- Keeps an 8 mm toothed belt from walking off the open side of a motor's pulley. The pulley has its own rim on the other side.
- Datum: the pulley's axis and its outer end face.
- Seat on the pulley: a shoulder 48.09 mm across and 1.5 mm long, ending at that face. The pulley is aluminium, with a 14 mm bore.
- The toothed part behind the seat is 56.15 mm across, and the belt's back runs at 59.55 mm.
- A guard's walls stand 33 mm from the axis on both sides.
- Turns at up to 4,000 rpm, both ways, with frequent reversals. The belt leans on it with a few newtons.
- Must stay put without any loose fastener. Dry, some dust.
- Two per machine, 800 a year.

A ring 62 mm across stands 1.2 mm above the belt's back, enough to hold its edge, and leaves 2 mm to the guard.

It has to stay on by itself, so the bore is 48.00 mm for a seat of 48.09. That 0.09 mm of interference gives about 25 MPa in the joint. Over 1.5 mm of length at a friction of 0.15, it takes about 850 N to push the ring off, against a few newtons from the belt. The ring's hoop stress is about 100 MPa, which 6061-T6 bears easily. As the pulley is aluminium too, the fit doesn't change with heat.

The thickness equals the seat's 1.5 mm, so the ring ends flush with the pulley.

The bore's size is what matters, so the ring is turned and parted from tube. That also wastes less metal than solid bar.

The model, in CadQuery:

```python
"""Pulley rim."""

import cadquery as cq

RIM_D, RIM_BORE, RIM_T = 62, 48, 1.5

result = cq.Workplane("XY").circle(RIM_D / 2).circle(RIM_BORE / 2).extrude(RIM_T)
```
